On top of a small radio-control servo, a name and rating plate has to stay legible while the servo is handled, mounted and wiped clean, in damp air and at up to 50 °C. It lies in a flat recess in the plastic top, 16.1 × 10.8 mm with 0.65 mm corner radii and 0.15 mm deep, and must not stand above the surface around it; it carries no load, and 50,000 are needed a year.

A printed film is enough for a part that carries no load. I choose self-adhesive PET, which does not swell in damp air as paper does, and die cut it.

The outline is 15.8 × 10.5 mm. That leaves 0.15 mm to the recess on every side, so the label can be placed by hand without riding up on an edge. The corners have a 0.5 mm radius, which keeps the same margin round the recess's corners and leaves no sharp tip to lift.

At 0.1 mm thick the film ends 0.05 mm below the surrounding surface, so a finger or cloth passes over its edge.

CAD program (FreeCAD, mm):

```python
"""Label."""

import FreeCAD as App
import Part
from FreeCAD import Vector

LABEL_W = 15.8
LABEL_L = 10.5
LABEL_T = 0.1
LABEL_R = 0.5

box = Part.makeBox(LABEL_W, LABEL_L, LABEL_T, Vector(-LABEL_W / 2, -LABEL_L / 2, 0))
corners = [
    e for e in box.Edges
    if abs(e.Vertexes[0].Z - e.Vertexes[-1].Z) > LABEL_T / 2
]
label = box.makeFillet(LABEL_R, corners)

result = label
Part.show(result)
```
